A folding stay props up a cart's raised deck during maintenance. It is fixed to a 20 mm pin, which a lever at the pin's outer end turns. Design the fixed plate beside that lever.

- It supports the pin's outer end, 18 mm above the top plate on which it is welded.
- Angles start at the folded stay's direction and rise. The lever, 32 mm wide with a round end, points to 30 degrees when the stay is folded and to 122 when it is upright.
- A spring-loaded 8 mm bolt in the lever, 60 mm from the pin, must drop in at both positions despite paint and small errors.
- The upright lever needs a positive stop.
- An M12 x 1 inductive switch must see the folded lever.
- The lowered deck leaves 100 mm above the pin.
- The deck's weight goes through the pin into two other lugs, so only hand forces arrive here.
- 40 are needed a year.

All the functions lie on circles round the pin, so the plate is a disc of 76 mm radius, cut flat 18 mm below the pin. The flat gives a weld foot of about 148 mm, and the top stays inside the 100 mm of headroom. It is laser-cut from 12 mm S355.

The bolt's holes are 12 mm wide at 60 mm radius, at 30 and 122 degrees. That leaves 2 mm all round the 8 mm bolt. A 10 mm hole at 142.5 degrees takes a pressed-in pin, against which the upright lever's flank stops.

The lug's pin hole is reamed in line with the other lugs after welding, and the remaining holes are drilled from a jig on that pin. No cut edge or weld then comes between stop and latch. The switch is 34 mm from the pin at 30 degrees, under the middle of the folded lever.

The model, in build123d:

```python
"""Latch lug. The pin's outer bearing. The lever's bolt drops into it with the stay folded or upright; its switch sees the folded lever.
The upright lever stops on a pin beside the bolt's hole and from the same jig, so that no cut edge or weld comes between the two."""

import math
from build123d import *

PLATE = 12
PROP_H = 32
PROP_SWING = 92
PROP_PIN = 20
PROP_Z = 18
STOP_PIN = (10, 24)
LEVER_R = 60
LEVER_ANGLE = 30
LATCH_D = 16
LATCH_HOLE = 12
STAY_SWITCH_D = 12
STAY_SWITCH_R = 34
FOOT = (Align.CENTER, Align.MIN)


def polar(r, angle):
    return r * math.cos(math.radians(angle)), r * math.sin(math.radians(angle))


LATCH_HOLES = [polar(LEVER_R, LEVER_ANGLE + swing) for swing in (0, PROP_SWING)]
STAY_SWITCH_AT = polar(STAY_SWITCH_R, LEVER_ANGLE)
STOP_PIN_AT = polar(LEVER_R, LEVER_ANGLE + PROP_SWING + math.degrees(math.asin((PROP_H + STOP_PIN[0]) / 2 / LEVER_R)))

with BuildPart() as lug:
    with BuildSketch():
        Circle(LEVER_R + LATCH_D)
        with Locations((0, -PROP_Z)):
            Rectangle(4 * LEVER_R, 2 * LEVER_R, align=FOOT, mode=Mode.INTERSECT)
        Circle(PROP_PIN / 2, mode=Mode.SUBTRACT)
        with Locations(*LATCH_HOLES):
            Circle(LATCH_HOLE / 2, mode=Mode.SUBTRACT)
        with Locations(STAY_SWITCH_AT):
            Circle(STAY_SWITCH_D / 2, mode=Mode.SUBTRACT)
        with Locations(STOP_PIN_AT):
            Circle(STOP_PIN[0] / 2, mode=Mode.SUBTRACT)
    extrude(amount=PLATE)

result = lug.part
```
